A drone's launch platform rolls out of a trailer on two ball slides. This rail joins the right-hand slide to the platform's cross bars.

Datum: the slide's inner mounting face, the floor, and the rail's outer end.
- Slide: 1,550 mm long, 19 mm deep and 76 mm high, centred 98.5 mm above the floor. M5 threads at 60, 535, 1,015 and 1,490 mm.
- The end bar and the deck runners rest at a height of 142 mm; the second cross bar stands on the deck, over the runners. Their M6 bolts are 35 mm outboard of the datum, at 22, 522, 738, 1,052 and 1,292 mm.
- An end plate is welded across the outer end, and a tie plate and a cross tube to the inboard side.
- Fully out, the outer 775 mm is unsupported. The end bar then carries 1,000 N, shared by two rails.
- Rain and wet boots.
- 25 a year.

The rail has to be a beam as well as a bracket. At full reach 500 N acts 753 mm beyond the support, a moment of 377 N m.

I bend an angle from 3 mm S235. The upright leg, 59 mm high, screws to the slide's face. The top leg, 60 mm wide, turns outward over the slide, so the bars' bolts get their seat without widening the frame inboard. Its underside clears the slide by 2.5 mm. This section has a modulus of about 2,770 mm³, so it sees 136 MPa and sags about 3 mm even if the slide's own steel is ignored. In aluminium the sag would triple.

The first slide hole is round and fixes the position. The other three are slots with 4 mm of travel, because hole pitches drift over 1.5 m once the frame is welded. The flange has 6.6 mm holes for the bolts, and one more at 292 mm. The rail is powder-coated after welding.

CAD program (FreeCAD, mm):

```python
"""Right platform rail.

x runs outboard from the platform's middle, so the slide's face is at x = 168; y runs from the rail's outer end toward the trailer, and z up from the floor.
PLATFORM_END and the constants ending in _Y count from the trailer's rear face.
"""

import math
import FreeCAD as App
import Part
from FreeCAD import Vector

PLATFORM_END = -1222
PLATFORM_T = 3
RAIL_TOP = 142
RAIL_LOW = 83
PLATFORM_SLIDE_LENGTH = 1550
PLATFORM_SLIDE_HOLES = (60, 535, 1015, 1490)
SLIDE_Z = 98.5
WEB_X = 168
FLANGE_X = 225
BAR_BOLT_X = 203
END_BAR_Y = -1200
BAR_PITCH = 500
MID_BAR_Y = END_BAR_Y + BAR_PITCH
DECK_BOLT_Y = (-484, -170, 70)
RAIL_HOLE_Y = -930
SLIDE_SLOT = 4  # all but the first screw of a slide sit in slots
X, Y, Z = Vector(1, 0, 0), Vector(0, 1, 0), Vector(0, 0, 1)


def slot(x, y, z, travel, width, depth):
    """A slot along y, centred on (y, z) and pushed along x."""
    a, b, r = y - travel / 2, y + travel / 2, width / 2
    outline = Part.Wire([
        Part.LineSegment(Vector(x, a, z - r), Vector(x, b, z - r)).toShape(),
        Part.Arc(Vector(x, b, z - r), Vector(x, b + r, z), Vector(x, b, z + r)).toShape(),
        Part.LineSegment(Vector(x, b, z + r), Vector(x, a, z + r)).toShape(),
        Part.Arc(Vector(x, a, z + r), Vector(x, a - r, z), Vector(x, a, z - r)).toShape(),
    ])
    return Part.Face(outline).extrude(X * depth)


def bent_angle(web, t, length):
    """Sheet of thickness t, bent at an inside radius of t."""
    cx, cz = web + 2 * t, RAIL_TOP - 2 * t
    c = math.sqrt(0.5)
    points = [
        Vector(cx, 0, RAIL_TOP),
        Vector(FLANGE_X, 0, RAIL_TOP),
        Vector(FLANGE_X, 0, RAIL_TOP - t),
        Vector(cx, 0, RAIL_TOP - t),
        Vector(web + t, 0, cz),
        Vector(web + t, 0, RAIL_LOW),
        Vector(web, 0, RAIL_LOW),
        Vector(web, 0, cz),
    ]
    inside = Vector(cx - t * c, 0, cz + t * c)
    outside = Vector(cx - 2 * t * c, 0, cz + 2 * t * c)
    outline = Part.Wire(
        Part.makePolygon(points[:4]).Edges
        + [Part.Arc(points[3], inside, points[4]).toShape()]
        + Part.makePolygon(points[4:]).Edges
        + [Part.Arc(points[7], outside, points[0]).toShape()]
    )
    return Part.Face(outline).extrude(Y * length)


RAIL_BOLT_Y = (END_BAR_Y, MID_BAR_Y, *DECK_BOLT_Y)

web = WEB_X - PLATFORM_T
rail = bent_angle(web, PLATFORM_T, PLATFORM_SLIDE_LENGTH)

first, *others = PLATFORM_SLIDE_HOLES
holes = [Part.makeCylinder(5.5 / 2, PLATFORM_T + 2, Vector(web - 1, first, SLIDE_Z), X)]
for y in others:
    holes.append(slot(web - 1, y, SLIDE_Z, SLIDE_SLOT, 5.5, PLATFORM_T + 2))
for y in (*RAIL_BOLT_Y, RAIL_HOLE_Y):
    base = Vector(BAR_BOLT_X, y - PLATFORM_END, RAIL_TOP - PLATFORM_T - 1)
    holes.append(Part.makeCylinder(6.6 / 2, PLATFORM_T + 2, base, Z))

result = rail.cut(holes)
Part.show(result)
```
